Design the mount that holds the neck motor of a guide robot and lets the fitter tension its belt. Zero is the motor's axis at the top face of a 5 mm steel deck; +y points away from the neck.

The motor hangs down through a cut-out in the deck, 46 wide, from y = −25 to beyond the deck's rear edge. Its gearbox face is level with the deck's top and has a 22 mm pilot, 2 high, and four M3 threads, 7 deep, on a 14 mm radius at 45°. The deck has four slots, 5 × 12 along y, centred at (±34, ±12). Screws can only be reached from below; they are M4 × 10 on 0.8 mm washers. The belt pulley's 20 mm hub starts 4.5 up.

The belt pulls with up to 190 N toward the neck, 17.5 above the deck, plus its tension. Per year: 12.

A flat plate on top of the deck does the whole job, so I laser-cut it from 4 mm S235, tap it and zinc it. At 88 × 46 mm it bridges the 46 mm cut-out and rests on 21 mm of deck at each side.

The four holes over the slots are tapped M4 in the plate itself, because nobody can hold a nut up there. An M4 × 10 screw has 10 − 0.8 − 5 = 4.2 mm left, which uses the full thickness. The slots give 4 mm of travel each way for laying on and tensioning the belt.

A 22.2 mm bore centres the gearbox, and four 3.2 mm holes take M3 × 8 screws from above, 4 mm deep in the motor. The plate ends 0.5 mm below the pulley's hub.

The belt's pull tilts the plate with 190 × 17.5 = 3.3 N m, which is less than 50 N on each of the two screws farther from the neck. The belt's tension comes on top: if it adds another 190 N, each of them carries 95 N, still little for an M4 screw.

The model, in FreeCAD:

```python
"""Motor plate."""

from math import cos, radians, sin

import FreeCAD as App
import Part
from FreeCAD import Vector

MOTOR_SCREW_R = 14
MOTOR_PLATE = (88, 46)
MOTOR_PLATE_T = 4
MOTOR_SLOTS = [(x, y) for x in (-34, 34) for y in (-12, 12)]


def circle(r, angles=(45, 135, 225, 315)):
    return [(r * cos(radians(a)), r * sin(radians(a))) for a in angles]


def holes(shape, points, d, z=0, depth=100):
    """Bores from z upward, in the given shape."""
    return shape.cut([Part.makeCylinder(d / 2, depth, Vector(x, y, z)) for x, y in points])


length, width = MOTOR_PLATE
part = Part.makeBox(length, width, MOTOR_PLATE_T, Vector(-length / 2, -width / 2, 0))
corners = [e for e in part.Edges if abs(e.CenterOfMass.z - MOTOR_PLATE_T / 2) < 1e-6]
part = part.makeFillet(5, corners)
part = holes(part, MOTOR_SLOTS, 4)
part = holes(part, [(0, 0)], 22.2)
part = holes(part, circle(MOTOR_SCREW_R), 3.2)

result = part
Part.show(result)
```
